The last finger of a prosthetic hand sits on the free end of the shaft that drives it. Datum: shaft axis and finger mid-plane.
- The shaft enters from the hand's side and ends 6.5 mm beyond the mid-plane; its end is a 6 mm hexagon, 6.9 mm over the corners, and before the core it is 8 mm in diameter.
- A 2 mm pin, 12 mm long, crosses the shaft 4 mm beyond the mid-plane, at 60 degrees from the finger's line toward the palm. It must secure the finger and be fitted last.
- A steel core in the mid-plane, 3 mm thick, 7 mm hub radius, ends 34 mm out and tilts 8 degrees to the palm.
- A bearing lug of 9.7 mm radius stands 7 mm from the mid-plane on the hand's side.
- Tip about 58 mm from the axis; worst load there 155 N.
- A rubber pad covers the gripping side.
- A steel inlay is bonded into the back, centred about 28 mm out: a lozenge of 14.5 x 6.2 mm, 1 mm thick, with a 10.5 x 3 mm window.
- The outside is seen and touched. 200 a year.

Being at the end of the row, this finger can hide the shaft. Its bore is stepped: 8.5 mm from the hand's side, then a blind 7.5 mm that ends 6.8 mm past the mid-plane. About 1.8 mm of nylon closes the outside.

A 2.2 mm hole runs right through the knuckle at the pin's angle. The finger slides on with its core, the pin is driven in from behind, and it can be driven out again.

Sintered PA12, painted, suits 200 a year and this mix of curved skin and crossing holes. The core is bonded in a 3.2 mm slot that opens to the back. Past the core's end, 155 N x 26 mm is 4.0 N m on about 15 x 11 mm of nylon, near 20 MPa with rounded corners.

Only the hand's side of the knuckle is cut back, to 6.7 mm, to clear the lug. The palm side is cut away for the pad, whose seat crosses the tip.

The model, in build123d:

```python
"""Little finger."""

import math
from bisect import bisect
from functools import cache
from itertools import accumulate
from build123d import *

FINGER_PITCH = 20
PRINT_GAP = 0.3
LITTLE = ((0, 0, 8.6, 9), (13, 1.3, 8.4, 8.2), (26, 4.3, 8, 7.3), (35, 8, 7.5, 6.8), (42, 13.4, 7, 6), (46, 18, 6.5, 5.5), (48.7, 21.7, 6, 5))
DIGIT_FULL = 2.6
FINGER_TIP = 5.5
FINGER_PAD = (15, 0.58)
INLAY, INLAY_WINDOW, INLAY_SINK, NAIL = (14.5, 6.2, 1), (10.5, 3), 1.2, (12, 8.5, 1.1)
TENDON_GROOVE, TENDON_W = (0.8, 0.7), 4.4
MODULE = 1
TEETH = 32
SECTOR_W = 10
SECTOR_HUB = 9.7
LUG_R = 9.7
SHAFT_END = 36.5
SHAFT_COLLAR_D = 11
CROSS_PIN_D, CROSS_PIN_Y, CROSS_PIN_ANGLE = 2, 34, 60
CORE_T, CORE_HUB, CORE_WAIST, CORE_TIP = 3, 7, (10, 3.4), (32, 2.2)


def polar(radius, angle, centre=(0, 0)):
    return centre[0] + radius * math.cos(math.radians(angle)), centre[1] + radius * math.sin(math.radians(angle))


def flat(x, y, z, turn=0):
    """The place of a plate whose own X, Y are a limb's X, Z; its thickness runs from y toward -Y."""
    return Pos(x, y, z) * Rot(90, 0, 0) * Rot(0, 0, turn)


X = Vector(1, 0, 0)
Y = Vector(0, 1, 0)
INDEX_Y, MIDDLE_Y, RING_Y, LITTLE_Y = (FINGER_PITCH * k for k in (1.5, 0.5, -0.5, -1.5))


@cache
def blend(rows, x):
    """The row at x, on curves that pass through the rows and never overshoot them."""
    k = min(max(bisect([row[0] for row in rows], x) - 1, 0), len(rows) - 2)
    step = rows[k + 1][0] - rows[k][0]
    t = (x - rows[k][0]) / step

    def slope(i, c):
        p, q = ((rows[j + 1][c] - rows[j][c]) / (rows[j + 1][0] - rows[j][0]) for j in (max(i - 1, 0), min(i, len(rows) - 2)))
        return 2 * p * q / (p + q) if p * q > 0 else 0

    return [(1 + 2 * t) * (1 - t) ** 2 * rows[k][c] + t * t * (3 - 2 * t) * rows[k + 1][c]
            + step * t * (1 - t) * ((1 - t) * slope(k, c) - t * slope(k + 1, c)) for c in range(1, len(rows[0]))]


def oval(x, angle, half, low, high, full_low, full_high):
    c, s = polar(1, angle)
    full = full_high if s > 0 else full_low
    r = (abs(c) ** full + abs(s) ** full) ** (-1 / full)
    return Vector(x, half * r * c, (low + high) / 2 + (high - low) / 2 * r * s)


def loop(points):
    return Edge.make_spline(points, periodic=True, parameters=list(range(len(points) + 1)))


def rod(d, start, way, length):
    return Solid.make_cylinder(d / 2, length, Plane(start, z_dir=way))


def block(x, y, z):
    return Solid.make_box(x[1] - x[0], y[1] - y[0], z[1] - z[0], Plane((x[0], y[0], z[0])))


def across(sketch, y0, y1):
    """A sketch of a limb's X, Z drawn through from y0 to y1."""
    with BuildPart() as body:
        extrude(flat(0, y1, 0) * sketch, amount=y1 - y0, dir=-Y)
    return body.part


def outline(curve, *corners):
    """A face bounded by a smooth curve and closed through straight corners."""
    with BuildSketch() as face:
        with BuildLine():
            Spline(*curve)
            Polyline(curve[-1], *corners, curve[0])
        make_face()
    return face.sketch


def polygon(*corners):
    """A face through these corners that looks up."""
    turn = sum(a[0] * b[1] - a[1] * b[0] for a, b in zip(corners, corners[1:] + corners[:1]))
    return Face(Wire.make_polygon(corners if turn > 0 else corners[::-1]))


SECTOR_TIP = MODULE * (TEETH / 2 + 1)


@cache
def spine(rows):
    """A digit's rows with the run along it in front."""
    run = [0, *accumulate(math.dist(a[:2], b[:2]) for a, b in zip(rows, rows[1:]))]
    return tuple((s, *row) for s, row in zip(run, rows))


def station(rows, run):
    """The section of a digit at that run: its place (X along, Z toward the palm), half width and half thickness."""
    held = min(max(run, 0), spine(rows)[-1][0])
    x, z, wide, thick = blend(spine(rows), held)
    behind, ahead = blend(spine(rows), held - 0.2), blend(spine(rows), held + 0.2)
    slope = math.degrees(math.atan2(ahead[1] - behind[1], ahead[0] - behind[0]))
    return Pos(x, 0, z) * Rot(0, -slope, 0) * Pos(run - held, 0, 0), wide, thick


@cache
def digit(rows, tip):
    """The skin of a finger or the thumb: a barrel on its pivot, a curved body, a domed tip."""
    length, root = spine(rows)[-1][0], rows[0][3]
    steps = round(length / 4)
    stations = [(-root * math.sin(math.radians(a)), math.cos(math.radians(a)) ** 0.2, math.cos(math.radians(a))) for a in (80, 62, 43, 22)]
    stations += [(length * k / steps, 1, 1) for k in range(steps + 1)]
    stations += [(length + tip * math.sin(math.radians(a)), *[math.cos(math.radians(a))] * 2) for a in (28, 55, 80)]
    sections = []
    for run, across_share, thick_share in stations:
        place, wide, thick = station(rows, run)
        points = [oval(0, 187 + 22.5 * k, wide * across_share, -thick * thick_share, thick * thick_share, DIGIT_FULL, DIGIT_FULL) for k in range(16)]
        sections.append(Wire([place * loop(points)]))
    return Solid.make_loft(sections)


def beside(rows, run, share, more=0):
    """X, Z of the point that lies a share of the half thickness toward the palm."""
    place, _, thick = station(rows, run)
    p = (place * Pos(0, 0, share * thick + more)).position
    return p.X, p.Z


def pad_seat(rows, tip, pad):
    """The curve on which a pad lies: it dips in at its start and crosses the tip."""
    (start, share), length = pad, spine(rows)[-1][0]
    side = math.copysign(1, share)
    middle = [beside(rows, start + 7 + (length - start - 11) * k / 4, share) for k in range(5)]
    return [beside(rows, start - 2, side * 1.3), beside(rows, start + 1.5, share + side * 0.2), *middle,
            beside(rows, length + 0.3 * tip, side * 0.1), beside(rows, length + 0.6 * tip, -side * 0.7), beside(rows, length + 0.9 * tip, -side * 1.5)]


def pad_room(rows, tip, pad, half=20):
    seat, side = pad_seat(rows, tip, pad), math.copysign(1, pad[1])
    far, top = seat[-1][0] + 25, 60 * side
    return across(outline(seat, (far, seat[-1][1]), (far, top), (seat[0][0], top)), -half, half)


def inlay_place(rows):
    """On the back of the middle knuckle, Z outward."""
    place, _, thick = station(rows, spine(rows)[2][0])
    return place * Pos(0, 0, INLAY_SINK - thick) * Rot(180, 0, 0)


def lozenge(length, width):
    return polygon(*((i * x, i * y) for i in (1, -1) for x, y in ((length / 2, 0), (length / 2 - 0.4 * width, width / 2), (0.4 * width - length / 2, width / 2))))


def blade_sketch(hub, slope, tip=CORE_TIP, grow=0):
    (waist, half), (end, nose) = CORE_WAIST, tip
    with BuildSketch() as blade:
        with Locations(Rot(0, 0, slope)):
            Circle(hub + grow)
            add(polygon((0, -hub + 1 - grow), (waist, -half - grow), (end, -nose - grow), (end, nose + grow), (waist, half + grow), (0, hub - 1 + grow)))
        with Locations(polar(end, slope)):
            Circle(nose + grow)
    return blade.sketch


LITTLE_SLOPE = 8
SECTOR_SWEEP = (0, 121)


def nail_room(rows, side):
    place, _, thick = station(rows, spine(rows)[-1][0] - 5)
    with BuildPart() as room:
        with BuildSketch(Plane(place * Pos(0, 0, side * (thick - NAIL[2])) * Rot(90 - 90 * side, 0, 0))):
            RectangleRounded(*NAIL[:2], 3.5)
        extrude(amount=4)
    return room.part


rows = LITTLE
slope = LITTLE_SLOPE
outer = -1
inner = 0

slot, knuckle = CORE_T / 2 + 0.1, spine(rows)[2][0]
width, deep = TENDON_GROOVE
with BuildPart() as body:
    add(digit(rows, FINGER_TIP))
    add(pad_room(rows, FINGER_TIP, FINGER_PAD), mode=Mode.SUBTRACT)
    add(across(blade_sketch(CORE_HUB, slope, grow=0.15), -slot, slot), mode=Mode.SUBTRACT)
    add(Rot(0, -slope, 0) * block((-15, 0), (-slot, slot), (-CORE_HUB - 0.15, CORE_HUB + 0.15)), mode=Mode.SUBTRACT)
    add([rod(2 * LUG_R + 1, (0, side * 6.7, 0), Y * side, 5) for side in (1, -1) if side != outer], mode=Mode.SUBTRACT)
    if outer:
        add(rod(8.5, (0, 0, 0), Y * -outer, 10) + rod(7.5, (0, 0, 0), Y * outer, SHAFT_END - INDEX_Y + 0.3), mode=Mode.SUBTRACT)
        add(Rot(0, -CROSS_PIN_ANGLE, 0) * rod(CROSS_PIN_D + 0.2, (-12, outer * (CROSS_PIN_Y - INDEX_Y), 0), X, 24), mode=Mode.SUBTRACT)
    else:
        add(rod(SHAFT_COLLAR_D + 1, (0, -10, 0), Y, 20), mode=Mode.SUBTRACT)
        with BuildSketch(mode=Mode.PRIVATE) as relief:
            Circle(SECTOR_HUB + 0.5)
            add(polygon((0, 0), *(polar(SECTOR_TIP + 0.7, angle) for angle in range(*SECTOR_SWEEP, 15))))
        add(across(relief.sketch, *sorted(inner * y for y in (MIDDLE_Y - SECTOR_W / 2 - PRINT_GAP, 12))), mode=Mode.SUBTRACT)
    # Tendon lines, the seat of the knuckle inlay, the nail
    line = [beside(rows, 3 + (knuckle - 8) * k / 4, -1, deep + 0.2) for k in range(5)]
    tendon = outline(line, (line[-1][0], -15), (line[0][0], -15))
    add([across(tendon, y, y + width) for y in (TENDON_W / 2, -TENDON_W / 2 - width)], mode=Mode.SUBTRACT)
    with BuildSketch(Plane(inlay_place(rows))):
        add(lozenge(INLAY[0] + 0.5, INLAY[1] + 0.4))
        add(lozenge(INLAY_WINDOW[0] - 0.7, INLAY_WINDOW[1] - 0.5), mode=Mode.SUBTRACT)
    extrude(amount=4, mode=Mode.SUBTRACT)
    add(nail_room(rows, -1), mode=Mode.SUBTRACT)

result = body.part
```
